Two tension springs pull a pair of robot rods together at each end. They hook onto a cross pin in each rod, which is what you are to design.

The pin passes square through the middle of a 20 mm round aluminium shank. On each side of the shank a plastic roller, 8 mm long, turns on it, from 10.3 to 18.3 mm off the shank's centre. The spring's hook lies in the roller, 16 mm from the centre, and pulls with 90 N square to the pin. The hole in the shank and the bores of the rollers will be made to suit your diameter.

The rollers must stay on when a spring is off, and come off for service. Splashes and cleaning cloths reach it. Yearly need: 3,600.

The hook pulls 6 mm outside the shank, so the pin bends with 90 N × 6 mm = 540 N mm where it leaves the metal. At 4 mm diameter that is 86 MPa; at 3 mm it would be 204 MPa, too near the yield of soft stainless. 303 resists the splashes and cuts cleanly.

The pin is a 42 mm length of bright bar that needs no turning on its outside. Each end is faced, chamfered by 0.4 mm and grooved close to the collet. The grooves are 3.2 mm across and 0.7 mm wide for standard E-clips. They begin 18.6 mm from the middle, which leaves the roller about 0.3 mm of play at either end. They lie outside the hooks, so the thinner section carries no bending. The 1.7 mm of pin beyond each groove backs the clip.

The model, in build123d:

```python
"""Spring pin."""

from build123d import *

PIN_D = 4
PIN_L = 42
PIN_CHAMFER = 0.4
CLIP_AT = 18.6
CLIP_GROOVE_D = 3.2
CLIP_GROOVE_W = 0.7


def rounded(points):
    """A closed outline through (x, y) or (x, y, corner radius)."""
    with BuildSketch() as outline:
        Polygon(*[p[:2] for p in points], align=None)
        for x, y, *radius in points:
            if radius:
                fillet(outline.vertices().sort_by_distance((x, y, 0))[0], radius[0])
    face = outline.sketch.face()
    return face if face.normal_at().Z > 0 else -face


def half_section(points):
    """The half section (radius, z) of a round piece."""
    return Plane.XZ * rounded(points)


def groove_section(d, z, width):
    return half_section([(d / 2, z), (d, z), (d, z + width), (d / 2, z + width)])


with BuildPart() as pin:
    Cylinder(PIN_D / 2, PIN_L)
    chamfer(pin.edges().filter_by(GeomType.CIRCLE), PIN_CHAMFER)
    for z in (CLIP_AT, -CLIP_AT - CLIP_GROOVE_W):
        revolve(groove_section(CLIP_GROOVE_D, z, CLIP_GROOVE_W), Axis.Z, mode=Mode.SUBTRACT)

result = pin.part
```
